- Two battery blocks stand side by side on a tray: 130.2 wide together, 160 long, 72 high, 2.6 kg. This part holds them down when the pack is carried or jolted.
- Datum: the middle of the blocks' underside.
- The tray has an ear on each side, level with the underside, with an M5 stud at 81 from the middle. The studs stand 14 above the ears.
- A foam pad, 3 thick when free, goes on top of the blocks and should be squeezed to about 2.
- The terminals begin 56 forward of the middle and must stay clear.
- The pack slides in under an edge 78 above the datum, and past a unit 93 to one side.
- Load: 77 N upward, three times the batteries' weight.
- Indoor robot, three a year.

A hat-shaped band over both blocks needs only the two studs that the tray offers. It is laser cut from 2 mm 5052 and bent four times at 2 mm inside radius, which asks for no special tool.

Inside it is 130.6 wide, which leaves 0.2 a side. It is 74 high, so the feet meet the ears just as the 3 mm pad is squeezed to 2. The nuts therefore clamp metal to metal, and the foam sets the force on the battery cases. The top lies at 76, which passes under the edge at 78.

The feet end 89.3 from the middle, clear of the unit at 93. Their 5.5 holes lie 13.7 outside the upright walls, so a socket fits over the nuts. The band is 32 wide and stays 40 mm behind the terminals. Each stud sees only 38 N.

CAD program (CadQuery, mm):

```python
"""Battery strap."""

import cadquery as cq

CLEAR = {2: 2.4, 2.5: 2.9, 3: 3.4, 4: 4.5, 5: 5.5, 6: 6.6}
STUD_D = 5
BATTERY = (65, 160, 72)
STRAP_T = 2
STRAP_W = 32
STRAP_FOOT = 22
PAD_SQUEEZED = 2

STRAP_STUDS = [(side * (BATTERY[0] + STRAP_T + STRAP_FOOT - 8), 0) for side in (-1, 1)]


def make_battery_strap():
    """A hat over both batteries, drawn down on a foam pad."""
    width, height = 2 * (BATTERY[0] + STRAP_T) + 0.6, BATTERY[2] + PAD_SQUEEZED + STRAP_T
    outer = width / 2
    inner = outer - STRAP_T
    end = inner + STRAP_FOOT + 2

    strap = (
        cq.Workplane("XZ")
        .polyline([
            (end, 0), (inner, 0), (inner, height - STRAP_T),
            (-inner, height - STRAP_T), (-inner, 0), (-end, 0),
            (-end, STRAP_T), (-outer, STRAP_T), (-outer, height),
            (outer, height), (outer, STRAP_T), (end, STRAP_T),
        ])
        .close()
        .extrude(STRAP_W / 2, both=True)
    )

    # bent with an inside radius of one thickness
    for levels, radius in (
        ((0, height), 2 * STRAP_T),
        ((STRAP_T, height - STRAP_T), STRAP_T),
    ):
        strap = (
            strap.edges("|Y")
            .filter(lambda e: abs(e.Center().x) < end - 1
                    and any(abs(e.Center().z - z) < 0.01 for z in levels))
            .fillet(radius)
        )

    studs = cq.Workplane("XY").pushPoints(STRAP_STUDS).circle(CLEAR[STUD_D] / 2).extrude(STRAP_T)
    return strap.cut(studs)


result = make_battery_strap()
```
